This cover closes the rear of the robot's skirt, behind battery and drives; caretakers take it off to change the pack. Measure x from the middle, y rearwards from the axle, z from the floor.

The opening is 246 wide at its top, z 336, and widens by 3.5 degrees a side down to z 82. The skirt's skin runs on the middle line through y 282 at z 104, 270 at 170, 257 at 248 and 248 at 345. M4 nuts wait at x ±108: at y 246, z 104, and at y 216, z 230.

It carries two charging pads, 46 x 22, at x ±36, z 134, with their backs at y 284, each held from inside by two M4 screws 26 apart along x, and a ring terminal on each back; a 10 mm receiver between them; and two 14 mm ultrasonic sensors at x ±92, z 160, square to the skin. A key switch, 19 across, is reached from outside at x 92, z 298. Warm air must get out. 2,000 a year.

Because it closes in the battery, I choose flame-retardant ABS, moulded with a 3.5 mm wall that continues the skirt's skin. A gap of 0.8 mm runs along the sides and the top.

The pads need a flat seat where the skin is curved and sloping, so a platform 134 mm wide and 34 high stands nearly 7 mm proud at its middle and ends at y 284. Behind each pad an opening lets the terminal bear on bare metal.

The four nuts lie well inside the skin. Tapered wells sink to them, so short M4 screws clamp the wall straight onto its supports and the heads are out of the way. The holes are 5 mm, which leaves play for setting the gap.

Ten slots of 64 x 4 mm let the air out, and a 24 mm hole clears the key switch. The ultrasonic sensors look out at an angle to the mould's draw, so their seats are drilled afterwards in a jig.

CAD program (CadQuery, mm):

```python
"""Battery hatch."""

import math
from functools import cache
import cadquery as cq

SKIRT_ROWS = [(70, 257, 274, 284, 2.8, 3.6), (104, 255, 272, 282, 2.8, 3.6), (170, 242, 253, 270, 2.6, 3.15), (248, 230, 231, 257, 2.3, 2.65),
              (300, 226, 224, 251, 2.1, 2.45), (345, 224, 222, 248, 2.0, 2.35), (390, 222, 220, 245, 2.0, 2.3)]
SKIRT_WALL = 3.5
PLATE_Z, PLATE_T = 85, 5  # base plate
POST_L = 154
PLATE_TOP = PLATE_Z + PLATE_T
DECK_Z = PLATE_TOP + POST_L
SKIRT_FOOT = 82
CLEAR = {3: 3.4, 4: 4.5, 5: 5.5, 6: 6.6}
WELL_D = 10
REAR = (0, 1, 0)


def pair(*points):
    """Each point on the right, then its twin on the left."""
    return [(s * p[0], *p[1:]) for p in points for s in (1, -1)]


def tan(degrees):
    return math.tan(math.radians(degrees))


REAR_SONAR, SONAR_D = (71, 160), 14
HATCH_X, HATCH_TOP = 122, 335  # uncovers battery, fuses, boards and plugs
PAD_X, PAD_Z, PAD_Y, PAD_SIZE, PAD_PITCH = 36, 134, 284, (46, 22, 5), 26  # charging pads
TERMINAL_REACH = 6
CLIP_HOLE_Z = 14
HATCH_CLIPS = [(108, 246, PLATE_TOP, 1), (108, 216, DECK_Z, -1)]
TOW_AT = (92, 222, 298)
TOW_HOLE = 24


def facing(y):
    """The plane at y on which x and z are drawn; it looks to the front."""
    return cq.Workplane("XZ", origin=(0, y, 0))


def reach(turn, half, front, rear, full_front, full_rear):
    """How far a section lies from the axis at that bearing."""
    c, s = abs(math.cos(turn)), math.sin(turn)
    long, full = (front, full_front) if s < 0 else (rear, full_rear)
    return ((c / half) ** full + (abs(s) / long) ** full) ** (-1 / full)


def row_at(rows, z):
    """The row at any height, on curves that pass through the given rows and never overshoot them."""
    k = min(max(sum(r[0] <= z for r in rows) - 1, 0), len(rows) - 2)
    h = rows[k + 1][0] - rows[k][0]
    t, out = (z - rows[k][0]) / h, []
    for i in range(1, 6):
        rates = [(b[i] - a[i]) / (b[0] - a[0]) for a, b in zip(rows, rows[1:])]
        p, q = [rates[0], *(2 * u * v / (u + v) if u * v > 0 else 0 for u, v in zip(rates, rates[1:])), rates[-1]][k:k + 2]
        out.append((1 + 2 * t) * (1 - t) ** 2 * rows[k][i] + t * (1 - t) ** 2 * h * p + t * t * (3 - 2 * t) * rows[k + 1][i] + t * t * (t - 1) * h * q)
    return out


@cache
def skirt_plan(z):
    return tuple(row_at(SKIRT_ROWS, z))


def on_skin(turn, z):
    """The point of the skin at that bearing and height, and its outward normal."""
    def point(t, h):
        r = reach(t, *skirt_plan(h))
        return cq.Vector(r * math.cos(t), r * math.sin(t), h)

    across = point(turn + 1e-3, z) - point(turn - 1e-3, z)
    along = point(turn, z + 2) - point(turn, z - 2)
    return point(turn, z), across.cross(along).normalized()


def ring(z, depth=0):
    """The level section that lies depth under the skin; its points crowd toward the corners."""
    points = []
    for k in range(56):
        t = (21 + k) * math.pi / 28
        p, n = on_skin(t + 0.1 * math.sin(4 * t), z)
        points.append(p - cq.Vector(n.x, n.y, 0) * (depth / (1 - n.z ** 2)))
    return cq.Wire.assembleEdges([cq.Edge.makeSpline(points, periodic=True, parameters=list(range(57)))])


def skirt_skin(depth):
    return cq.Solid.makeLoft([ring(z, depth) for z in range(70, 391, 20)])


def clip_seats(clips):
    """Where the screws of a cover meet its angle clips."""
    return pair(*[(x, y, z + up * CLIP_HOLE_Z) for x, y, z, up in clips])


def well(x, y, z, d, height, draft):
    """A round stub that rises to the rear and widens by the draft."""
    # lofted from spline circles, which meet the lofted skins cleanly
    return cq.Solid.makeLoft([
        cq.Wire.makeCircle(d / 2 + h * tan(draft), cq.Vector(x, y + h, z), cq.Vector(*REAR)).transformGeometry(cq.Matrix())
        for h in (0, height)
    ])


def hatch_form(depth):
    wide, high = PAD_X + PAD_SIZE[0] / 2 + 8 - depth, PAD_SIZE[1] / 2 + 6 - depth
    length = 25
    spread = length * tan(5)
    face = cq.Sketch().rect(2 * wide, 2 * high).vertices().fillet(8 - depth).reset()
    root = cq.Sketch().rect(2 * (wide + spread), 2 * (high + spread)).vertices().fillet(8 - depth + spread).reset()
    pad = (
        cq.Workplane("XZ", origin=(0, PAD_Y - depth, PAD_Z))
        .placeSketch(face, root.moved(cq.Location(cq.Vector(0, 0, length))))
        .loft()
    )
    form = cq.Workplane(obj=skirt_skin(depth)).union(pad)
    for x, y, z in clip_seats(HATCH_CLIPS):
        form = form.cut(well(x, y + SKIRT_WALL - depth, z, WELL_D + 1.4 * depth, 50, 1.5))
    return form


PAD_SCREWS = pair((PAD_X - PAD_PITCH / 2, PAD_Z), (PAD_X + PAD_PITCH / 2, PAD_Z))


def hatch_blank():
    foot_x = HATCH_X + (HATCH_TOP - SKIRT_FOOT) * tan(3.5)
    blank = (
        facing(300)
        .polyline([(foot_x, SKIRT_FOOT), (HATCH_X, HATCH_TOP), (-HATCH_X, HATCH_TOP), (-foot_x, SKIRT_FOOT)])
        .close()
        .extrude(100)
    )
    blank = blank.edges("|Y").edges("<Z").fillet(2)
    blank = blank.edges("|Y").edges(">Z").fillet(9)
    blank = blank.intersect(hatch_form(0)).cut(hatch_form(SKIRT_WALL))

    for x, y, z in clip_seats(HATCH_CLIPS):
        blank = blank.cut(cq.Workplane("XZ", origin=(x, y + 5, z)).circle((CLEAR[4] + 0.5) / 2).extrude(8))
    blank = blank.cut(facing(PAD_Y + 1).pushPoints(PAD_SCREWS).circle(CLEAR[4] / 2).extrude(6))
    terminals = (
        facing(PAD_Y + 1)
        .pushPoints(pair((PAD_X, PAD_Z + (TERMINAL_REACH - 2) / 2)))
        .rect(10, TERMINAL_REACH + 8)
        .extrude(6)
        .edges("|Y")
        .fillet(4)
    )
    blank = blank.cut(terminals)  # the terminals bear on bare metal
    blank = blank.cut(facing(PAD_Y + 1).center(0, PAD_Z).circle(5).extrude(6))  # dock receiver
    blank = blank.cut(cq.Workplane("XZ", origin=TOW_AT).circle(TOW_HOLE / 2).extrude(-30))
    return blank.cut(facing(300).center(0, 202).rarray(80, 10, 2, 5).rect(64, 4).extrude(70))  # vents


def make_battery_hatch():
    hatch = hatch_blank()
    bearing, z = REAR_SONAR
    for turn in (bearing, 180 - bearing):
        p, n = on_skin(math.radians(turn), z)
        hatch = hatch.cut(cq.Workplane(cq.Plane(origin=p + n * 2.15, normal=n)).circle(SONAR_D / 2).extrude(-9))
    return hatch


result = make_battery_hatch()
```
